Design the deck over which a drone's payload tray slides, and which shields the electronics below. x runs aft from the wing's leading edge, y from the centreline.
- Its top must be level with a 3 mm cargo floor ahead of it.
- Front support: the sill of a bulkhead, x 148 to 151, level with the floor's underside. The floor's tabs fill the sill from y 33 to 57 on each side.
- Rear support: four M3 pillars at x 268 and 358, y ±66, also level with the floor's underside.
- Tray: 120 wide, reaching to x 262, locked by an M4 thumb screw at x 250, y 0.
- Load: tray, payload and a leaning hand, 50 N.
- The electronics reach to 5 mm below the deck and need air.
- Cables rise beyond y ±76 and behind x 385.
- 40 a year.

A flat deck level with a 3 mm floor, on supports level with that floor's underside, is a 3 mm sheet. I cut it from plywood by laser and varnish it.

A 60 mm tongue lies on the sill between the floor's tabs, with 3 mm on each side. Behind the bulkhead the deck is 124 mm wide, a little more than the tray. From x 258 it widens to 144 mm to reach the pillars, and it ends at x 380, ahead of the cables.

Three slots 20 mm wide in front and three of 10 mm behind let air out of the electronics. They run lengthwise, so no long edge lies across the tray's path. Between and beside them 64 mm of wood remains. With 50 N in the middle of the 117 mm span it sees about 15 MPa lengthwise. Under the tray's tail the load must also cross to the pillars, 132 mm apart, through the 34 mm between the front and rear slots, less the ø5.5 hole: 50 N in the middle gives about 39 MPa there. Three-ply birch bears some 65 MPa along its face grain but only about a sixth of that across it, too little whichever way it lies. So I take five-ply birch, which bears about 50 MPa along and 25 MPa across, and lay its face grain across the deck.

The ø5.5 hole at x 250 takes an M4 tee nut from below, so the thumb screw has a steel thread. A stock nut is longer than the sheet is thick, so I file its barrel and prongs flush with the top, or the tray would catch on them.

The model, in FreeCAD:

```python
"""Loading deck. It guards the avionics, and the cargo tray slides on it."""

import FreeCAD as App
import Part
from FreeCAD import Vector

M3_CLEAR = 3.4
PLY = 3
SLOT_PLAY = 0.2
BULKHEAD_X = (5, 148)
FLOOR_HALF = 62
AVIONICS_TRAY, AVIONICS_POSTS = (238, 392, 72, 44), [(x, y) for x in (268, 358) for y in (-66, 66)]
LOADING_END, LOADING_TONGUE, LOADING_SLOTS = 380, 60, (-32, 0, 32)  # a deck over the avionics, level with the cargo floor
CARGO_LOCK = (250, 0)


def both(half, middle=0):
    return middle - half, middle + half


def window(x, y, corner):
    """A rounded rectangle as thick as the ply, between two values on each axis."""
    box = Part.makeBox(x[1] - x[0], y[1] - y[0], PLY, Vector(x[0], y[0], 0))
    return box.makeFillet(corner, [e for e in box.Edges if e.BoundBox.ZLength > PLY / 2])


front, posts_x = BULKHEAD_X[1] + PLY + SLOT_PLAY, AVIONICS_POSTS[0][0]
deck = window((BULKHEAD_X[1] + SLOT_PLAY, posts_x), both(LOADING_TONGUE / 2), 1)
deck = deck.multiFuse([
    window((front, posts_x), both(FLOOR_HALF), 3),
    window((posts_x - 10, LOADING_END), both(AVIONICS_TRAY[2]), 6),
]).removeSplitter()

cuts = [Part.makeCylinder(M3_CLEAR / 2, PLY, Vector(x, y, 0)) for x, y in AVIONICS_POSTS]
cuts.append(Part.makeCylinder(5.5 / 2, PLY, Vector(*CARGO_LOCK, 0)))  # an M4 tee nut
for y in LOADING_SLOTS:
    cuts.append(window((front + 14, CARGO_LOCK[0] - 16), both(10, y), 8))
    cuts.append(window((CARGO_LOCK[0] + 18, LOADING_END - 12), both(5, y), 4))

result = deck.cut(cuts)
Part.show(result)
```
